- Needed: 1,200 a year, one for each end of a ball-guided carriage. It presses two rubber wipers against the end cap and holds the tips of two ball-retaining wires.
- Datum: the carriage's centre line at ball height; y across, z up.
- It rests on two posts about 5 mm wide at y ±4.5 mm, and on 2 mm pegs at y ±19.5, z ±2.5.
- M2.5 screws pass through the posts at y ±4.5, z ±3.
- The wipers reach from y ±16 outward over the cap's full 11 mm height. Squeezed by 0.2 mm, each pushes back with an estimated 45 N.
- Wire tips, 0.8 mm thick, stand at y ±22.5, z 0, pointing outward.
- Fixed raceways pass at y ±25 at up to 1 m/s and must not be touched.
- Grease and isopropanol vapour, 0 to 40 °C.

A flat clamp with six holes needs no more than a laser cut. 304 sheet stands grease and isopropanol without a coating that could flake.

The outline is 49 × 11 mm: it backs the wipers over their full height and stays 0.5 mm clear of the raceway on each side.

Thickness follows from the wipers, which push about 13 mm outside the posts. At 1.5 mm the second moment is 11 × 1.5³/12 = 3.1 mm⁴, and 45 N bends the plate by 45 × 13³/(3 × 193,000 × 3.1) = 0.055 mm. Most of the 0.2 mm squeeze remains. A 1 mm sheet is 3.4 times as limp and would give away about half of it.

The four screw holes are 2.7 mm. The wire holes are 1.1 mm for a 0.8 mm wire, so that both tips enter even if the bends are slightly off.

The part in CadQuery (millimetres):

```python
"""Wiper plate. It bears on the posts and pegs of a return cap, which limit the wipers' squeeze.

Built flat: x and y here are the brief's y and z, and the thickness runs along z, outward from the posts.
"""

import cadquery as cq

CLEARANCE = {2.5: 2.7, 3: 3.4, 4: 4.5, 5: 5.5, 6: 6.6}
CORNER_R = 1
BALL_Y = 24.5
RETURN_CAP_H = 11
POST_Y = 4.5
RETURN_SCREWS = [(POST_Y, -3), (POST_Y, 3)]
WIPER_PLATE_T = 1.5
RETAINER_TIP_Y = 22.5
RETAINER_HOLE_D = 1.1
BOTH = (-1, 1)

plate = (
    cq.Workplane("XY")
    .rect(2 * BALL_Y, RETURN_CAP_H)
    .extrude(WIPER_PLATE_T)
    .edges("|Z")
    .fillet(CORNER_R)
)
plate = (
    plate.cut(
        cq.Workplane("XY")
        .pushPoints([(s * y, z) for s in BOTH for y, z in RETURN_SCREWS])
        .circle(CLEARANCE[2.5] / 2)
        .extrude(WIPER_PLATE_T)
    )
    .cut(
        cq.Workplane("XY")
        .pushPoints([(s * RETAINER_TIP_Y, 0) for s in BOTH])
        .circle(RETAINER_HOLE_D / 2)
        .extrude(WIPER_PLATE_T)
    )
)

result = plate
```
